One tube strut of a knee trainer stands on a moving carriage, and this tab is its foot. At one end it turns on an 8 mm shoulder screw, in a bush with an 11 mm seat, 4 mm long. At the other it joins the strut's bottom bar, a 19 mm stainless tube that crosses the tab's plane at right angles, 36 mm from the pivot.

It carries up to about 350 N along its length, as push or pull, and swings slowly for hours a day. A second strut's tab, 20 mm wide, turns in the same plane on a pivot 24 mm away, and the two come close at full bend. It is in plain view on a ward and gets wiped with disinfectant. 1,000 a year.

The tab must weld to a stainless tube and stay bright, so it is 304 plate, laser-cut and polished together with the strut.

The load hardly matters. Beside the bore, 2 × 4.5 × 4 mm of metal sees about 10 MPa. The thickness of 4 mm comes from the bush, which then sits along its whole length. The eye is 20 mm across round the 11 mm seat, reamed so that the bush presses in true. Two such eyes on pivots 24 mm apart clear each other by 4 mm.

Above the eye the neck narrows to 16 mm, which gives the other tab 2 mm more room as they swing past each other. The far end is cut to a 9.55 mm radius, so it seats round the tube and sets the 36 mm distance before welding.

CAD program (FreeCAD, mm):

```python
"""Upright tab."""

import math

import FreeCAD as App
import Part
from FreeCAD import Vector

TUBE_D = 19
UPRIGHT_FOOT = 36
UPRIGHT_NECK = 16
EYE_T, EYE_R = 4, 10
PIVOT_SEAT = 11


def tab_blank(foot, neck, thickness):
    length = foot - math.sqrt((TUBE_D / 2) ** 2 - (neck / 2 - 1.2) ** 2)
    blank = Part.makeCylinder(EYE_R, thickness)
    blank = blank.fuse(Part.makeBox(length, neck, thickness, Vector(0, -neck / 2, 0)))
    tube = Part.makeCylinder(TUBE_D / 2 + 0.05, thickness + 2, Vector(foot, 0, -1))
    return blank.cut(tube).removeSplitter()


def eye(x, size):
    """What reamer and countersink take out."""
    wide = size / 2
    mouth = round(size + 0.6, 1) / 2
    chamfer = mouth - wide
    over = 0.5
    reamer = Part.makeCylinder(wide, EYE_T + 2, Vector(x, 0, -1))
    countersink = Part.makeCone(wide, mouth + over, chamfer + over, Vector(x, 0, EYE_T - chamfer))
    return [reamer, countersink]


part = tab_blank(UPRIGHT_FOOT, UPRIGHT_NECK, EYE_T)
for tool in eye(0, PIVOT_SEAT):
    part = part.cut(tool)

result = part
Part.show(result)
```
